Please design the body of a lathe tool holder: it carries the insert and is gripped by a 32 × 32 mm shank, 48 mm overhang. From the shank's rear lower left corner (x across, y forward, z up) the tip is at 40, 170, 32; nothing may pass it in x or y.

The WNMG 080408 insert tilts 6° down forward and 6° down toward +x, its corner pointing midway between x and y. Under it: a 4.76 mm shim, its M5 screw reaching 7.6 mm deeper.

An M6 clamp screw stands square to the insert, 15.5 mm behind its centre, on a line 11° off the shank toward −x. Heights from the insert's top: screw end −18.1; seat of an 8.2 mm spring −6; clamp underside +1.6. The clamp's heel bears 6.5 mm behind the screw at −1.2, on a face 35° to it. A 2 × 12 pin stands 7 mm behind, top +3.6.

Tip loads: 3 kN down, 1.2 kN toward −x. Coolant, chips. 1,500 yearly.

The shank sees 3 kN × 48 mm, only 26 MPa, and bends just 0.006 mm over that length, so stiffness is no trouble; the seat's accuracy and hardness are. I mill the body from 42CrMo4 bar, harden it, then grind the shank and, from it, the ramp and pocket.

The pocket floor lies 9.52 mm under the insert's top, the depth of insert plus shim. Two rear walls and a 6.5 mm side wall locate the insert. They are undercut 0.25 mm at its upper and lower edges, so they touch it over 3.6 mm of height and never on a spare cutting edge. Holes of 3.3 mm free the corners.

The head's top is 1 mm above the insert, clear of the clamp, and falls away behind the screw as the 35° ramp. A small flat sunk into the ramp lets the pin's drill start square. The spring's bore is 8.5 mm, which leaves 2.7 mm of steel to the nearest corner hole. The flank leans in below the tip, for facing.

CAD program (FreeCAD, mm):

```python
"""Body."""

import FreeCAD as App
import Part
from FreeCAD import Vector
from math import cos, radians, sin, tan

SHANK, LENGTH, TIP_OFFSET = 32, 170, 40
SHANK_LENGTH, SHANK_CHAMFER = 138, 0.5
APPROACH, RAKE, INCLINATION = 95, -6, -6
INSERT_IC = 12.7
INSERT_T = 4.76
NOSE_R = 0.8
CORNER = 80
HEAD_BLANK, HEAD_RISE, HEAD_CHAMFER = 41, 1, 0.4  # the top stands HEAD_RISE above the insert
LEDGE = SHANK + 0.2  # the milled flat at the ramp's foot, just above the ground shank
FLANK_X, FLANK_LEAN = 37.9, 2.5
SHOULDER_X, SHOULDER_SLANT = 33, 1.2  # from there the shoulder slants forward to the flank
RELIEF_X, RELIEF_Y, RELIEF_LEAN, RELIEF_R = 37.1, 160.5, 4.5, 3  # more clearance under the tip
FACET_Y, FACET_L, FACET_ANGLE = 140, 27.5, 35  # the left side turns in
BROW_L, BROW_ANGLE = 13.3, 25  # the facet from there to the front, which carries the whole shim
CREST, RAMP_ANGLE, FOOT_R = 5, 35, 1  # the crest lies behind the screw; the angle is to the screw's axis
SIDE_WALL, CORNER_RELIEF = 6.5, 3.3  # pocket: the short wall, and the holes that clear the insert's corners
UNDERCUT, UNDERCUT_W, UNDERCUT_R = 0.25, 1.2, 3  # the walls stand clear of the spare cutting edges, above and below
WALL_CHAMFER = 0.8  # on the rear walls, room for the clamp's cast underside
DRILL_POINT = 140
SHIM_T = 4.76
SHIM_SCREW_D = 5
SHIM_SCREW_PITCH = 0.8
SHIM_TAPPED, SHIM_DRILLED = 9.5, 12  # below the pocket floor
CLAMP_SKEW, REACH = 11, 15.5  # its angle to the shank; from screw to insert
PIN_D = 2
PIN_X = -7
PIN_DRILLED = -9.5
SPOT_D, SPOT_Z = 2.5, -3.8  # a flat in the ramp for the drill
SCREW_D = 6
PITCH = 1
TAPPED = 15
DRILLED = 18
SPRING_BORE = 8.5
SPRING_FLOOR = -6
FLOOR = -INSERT_T - SHIM_T
TIP_ANGLE = 180 - APPROACH - CORNER / 2  # of the cutting corner, from +x


def polar(length, angle):
    return Vector(length * cos(radians(angle)), length * sin(radians(angle)), 0)


def trigon(ic):
    """The six corners, anticlockwise from the cutting one."""
    half_angles = [CORNER / 2, 120 - CORNER / 2] * 3
    return [polar(ic / 2 / sin(radians(half)), TIP_ANGLE + 60 * k) for k, half in enumerate(half_angles)]


def shift(x, y, z):
    return App.Placement(Vector(x, y, z), App.Rotation())


def turn(axis, angle):
    return App.Placement(Vector(0, 0, 0), App.Rotation(axis, angle))


X_AXIS, Y_AXIS, Z_AXIS = Vector(1, 0, 0), Vector(0, 1, 0), Vector(0, 0, 1)
TO_NOSE = (INSERT_IC / 2 - NOSE_R) / sin(radians(CORNER / 2))
POCKET_CORNERS = trigon(INSERT_IC - 2 * NOSE_R)[3:5]
NOSE = (TIP_OFFSET - NOSE_R, LENGTH - NOSE_R, SHANK - NOSE_R * sin(radians(RAKE)))
SEAT = shift(*NOSE) * turn(X_AXIS, INCLINATION) * turn(Y_AXIS, -RAKE) * shift(*polar(-TO_NOSE, TIP_ANGLE))
CLAMP = SEAT * turn(Z_AXIS, 90 - CLAMP_SKEW) * shift(-REACH, 0, 0)
# Planes, each with its normal along the placement's z
TOP = SEAT * shift(0, 0, HEAD_RISE)
RAMP = CLAMP * shift(-CREST, 0, HEAD_RISE) * turn(Y_AXIS, RAMP_ANGLE - 90)
FLANK = shift(FLANK_X, 0, 0) * turn(Y_AXIS, 90 + FLANK_LEAN)
RELIEF = shift(RELIEF_X, RELIEF_Y, 0) * turn(Y_AXIS, 90 + RELIEF_LEAN)


def placed(shape, placement):
    return shape.transformed(placement.toMatrix())


def beyond(plane):
    """A block that fills the space on the plane's upper side."""
    return placed(Part.makeBox(4 * LENGTH, 4 * LENGTH, LENGTH, Vector(-2 * LENGTH, -2 * LENGTH, 0)), plane)


def polygon(points):
    return Part.Face(Part.makePolygon(points + points[:1]))


def top_face(shape):
    """The face that lies in TOP, above all others."""
    to_top = TOP.inverse()
    return max(shape.Faces, key=lambda f: to_top.multVec(f.CenterOfMass).z)


def head_outline():
    """The head in plan, clockwise from the shank's left side; its front follows the insert's edges."""
    facet = Vector(0, FACET_Y, 0)
    brow = facet + polar(FACET_L, 90 - FACET_ANGLE)
    front = brow + polar(BROW_L, BROW_ANGLE)
    tip = front + Vector(1, tan(radians(TIP_ANGLE - CORNER / 2)), 0) * (TIP_OFFSET - front.x)
    return [
        Vector(0, SHANK_LENGTH, 0),
        facet,
        brow,
        front,
        tip,
        Vector(TIP_OFFSET, SHANK_LENGTH + SHOULDER_SLANT, 0),
        Vector(SHOULDER_X, SHANK_LENGTH, 0),
    ]


def pocket_walls():
    """The WNMG 08 pocket on SEAT: two rear walls and a short side wall, run out of the head at both ends."""
    _, _, left, back, rear, side = trigon(INSERT_IC)
    wall = (side - rear).normalize() * SIDE_WALL
    return [left + (left - back) * 0.5, back, rear, rear + wall, rear + wall + Vector(wall.y, -wall.x, 0) * 0.5]


def bore(d, depth):
    """A flat-bottomed hole from z = 0 down."""
    return Part.makeCylinder(d / 2, depth, Vector(0, 0, -depth))


def drilled(d, depth):
    """A hole from z = 0 down, ending in the drill's point."""
    point = d / 2 / tan(radians(DRILL_POINT / 2))
    return bore(d, depth).fuse(Part.makeCone(0, d / 2, point, Vector(0, 0, -depth - point)))


behind_ramp = Part.makeBox(LENGTH, LENGTH, SHANK, Vector(-LENGTH / 2, SHANK_LENGTH - LENGTH / 2, LEDGE))
behind_ramp = behind_ramp.common(beyond(RAMP))
ledge_edges = [e for e in behind_ramp.Edges if abs(e.CenterOfMass.z - LEDGE) < 1e-4]
foot = max(ledge_edges, key=lambda e: e.CenterOfMass.y)
behind_ramp = behind_ramp.makeFillet(FOOT_R, [foot])

shank = Part.makeBox(SHANK, SHANK_LENGTH, SHANK)
shank = shank.makeChamfer(SHANK_CHAMFER, [e for e in shank.Edges if e.CenterOfMass.y < SHANK_LENGTH - 1])

# Head, with its leaning flank, tilted top and ramp
body = polygon(head_outline()[::-1]).extrude(Vector(0, 0, HEAD_BLANK))
body = body.cut(beyond(FLANK)).cut(beyond(TOP)).cut(behind_ramp)
body = body.makeChamfer(HEAD_CHAMFER, top_face(body).Edges)
relief = Part.makeBox(2 * HEAD_BLANK, SHANK, 3 * RELIEF_R, Vector(-HEAD_BLANK, 0, 0))
relief = relief.makeFillet(RELIEF_R, relief.Edges)
body = body.cut(placed(relief, RELIEF))
body = body.fuse(shank).removeSplitter()

# Pocket: floor and walls are ground after hardening, where the trade mills them hard
pocket = polygon(pocket_walls() + [Vector(INSERT_IC, INSERT_IC, 0), Vector(-INSERT_IC, INSERT_IC, 0)])
body = body.cut(placed(pocket.extrude(Vector(0, 0, SHANK)), SEAT * shift(0, 0, FLOOR)))
for corner in POCKET_CORNERS:
    body = body.cut(placed(drilled(CORNER_RELIEF, HEAD_RISE - FLOOR), TOP * shift(*corner)))
body = body.removeSplitter()
back_corner = Part.Vertex(TOP.multVec(pocket_walls()[1]))
top_edges = [e for e in top_face(body).Edges if isinstance(e.Curve, Part.Line)]
top_edges.sort(key=lambda e: e.distToShape(back_corner)[0])
body = body.makeChamfer(WALL_CHAMFER, top_edges[:2])
for edge_z, height in ((-INSERT_T, UNDERCUT_W), (0, UNDERCUT_W + HEAD_RISE)):
    undercut = pocket.makeOffset2D(UNDERCUT, join=2).extrude(Vector(0, 0, height))
    upright = [e for e in undercut.Edges if e.BoundBox.ZLength > height / 2]
    middle = Vector(0, 0, height / 2)
    rounded = [
        min(upright, key=lambda e: e.CenterOfMass.distanceToPoint(corner + middle)) for corner in POCKET_CORNERS
    ]
    undercut = undercut.makeFillet(UNDERCUT_R, rounded)
    body = body.cut(placed(undercut, SEAT * shift(0, 0, edge_z - UNDERCUT_W / 2)))
body = body.removeSplitter()

# M5 for the shim screw; spring seat and M6 for the clamp screw
shim_hole = SEAT * shift(0, 0, FLOOR)
body = body.cut(placed(drilled(SHIM_SCREW_D - SHIM_SCREW_PITCH, SHIM_DRILLED), shim_hole))
body = body.cut(placed(bore(SHIM_SCREW_D, SHIM_TAPPED), shim_hole))
clamp_hole = CLAMP * shift(0, 0, SPRING_FLOOR)
body = body.cut(placed(drilled(SCREW_D - PITCH, DRILLED), clamp_hole))
body = body.cut(placed(bore(SCREW_D, TAPPED), clamp_hole))
body = body.cut(placed(bore(SPRING_BORE, HEAD_RISE - SPRING_FLOOR), CLAMP * shift(0, 0, HEAD_RISE)))

# Spot face and hole for the guide pin
pin_hole = CLAMP * shift(PIN_X, 0, 0)
body = body.cut(placed(bore(SPOT_D, -SPOT_Z), pin_hole))
body = body.cut(placed(drilled(PIN_D, -PIN_DRILLED), pin_hole))

result = body
Part.show(result)
```
